Sea water for a jetting pump comes down an upright pipe and has to turn 90° into the pump's side. This short piece joins the two. It is welded to the outer face of an aluminium flange with a 126.7 mm bore, and the upright pipe, 139.7 mm outside, has its axis only 103 mm from that face. The flow is 2,650 L/min, and inside and outside are both at the sea's pressure. Four a year are needed.

The turn has to fit into 103 mm. A normal pipe bend, with a radius of one and a half diameters, would need about 190 mm, so the corner is a mitre instead.

The stub is sawn from 6061 tube, 139.7 mm outside with a 6.5 mm wall. Its bore then matches the flange, with no step in the flow. One end is square and the other is cut at 45° through the axis at 103 mm, which leaves 33 mm on the short side and 173 mm on the long one. With no pressure difference across the wall, its thickness serves welding and handling. The water moves at 0.0442 / 0.0126 = 3.5 m/s. A sharp corner loses more head than a bend, which is the price of the short reach.

The part in build123d (millimetres):

```python
"""Suction stub, along +Z from the flange's outer face. In place it lies level, with +X, its long side, down."""

import math
from build123d import *

PLATE = 20
Z = Vector(0, 0, 1)
PIPE = 139.7
PIPE_WALL = 6.5
GASKET = 2
SUCTION_Y = 115
RISER_Y = 240
RISER_TOP = 270


def outline(*corners):
    """A face inside corners (x, y), or (x, y, radius) where they are rounded."""
    marks = []
    for k, corner in enumerate(corners):
        here, radius = Vector(corner[:2]), sum(corner[2:])
        back, on = ((Vector(corners[(k + step) % len(corners)][:2]) - here).normalized() for step in (-1, 1))
        half = math.radians(back.get_angle(on)) / 2
        reach = radius / math.tan(half)
        marks.append((here + back * reach, here + (back + on).normalized() * (radius / math.sin(half) - radius), here + on * reach))
    return joined(marks)


def joined(arcs):
    """A face from three-point arcs, with lines between them."""
    edges = []
    for (a, b, c), following in zip(arcs, arcs[1:] + arcs[:1]):
        if (a - c).length > 1e-6:
            edges.append(Edge.make_three_point_arc(a, b, c))
        if (c - following[0]).length > 1e-6:
            edges.append(Edge.make_line(c, following[0]))
    return Face(Wire(edges))


def turned(*profile, mode=Mode.ADD):
    """Revolves a half section of (diameter, z) corners about Z."""
    revolve(Plane.XZ * outline(*((d / 2, *rest) for d, *rest in profile)), Axis.Z, mode=mode)


def tube(d, bore, z0, z1):
    turned((bore, z0), (d, z0), (d, z1), (bore, z1))


def mitre(z, angle, keep):
    """Cuts an end off through the axis at z, higher toward +X by angle."""
    split(bisect_by=Plane((0, 0, z), z_dir=Z.rotate(Axis.Y, -angle)), keep=keep)


RISER_RUNS = (RISER_Y - SUCTION_Y - GASKET - PLATE, RISER_TOP)


def elbow_pipe(length):
    tube(PIPE, PIPE - 2 * PIPE_WALL, 0, length + PIPE)
    mitre(length, 45, Keep.BOTTOM)


with BuildPart() as pipe:
    elbow_pipe(RISER_RUNS[0])

result = pipe.part
```
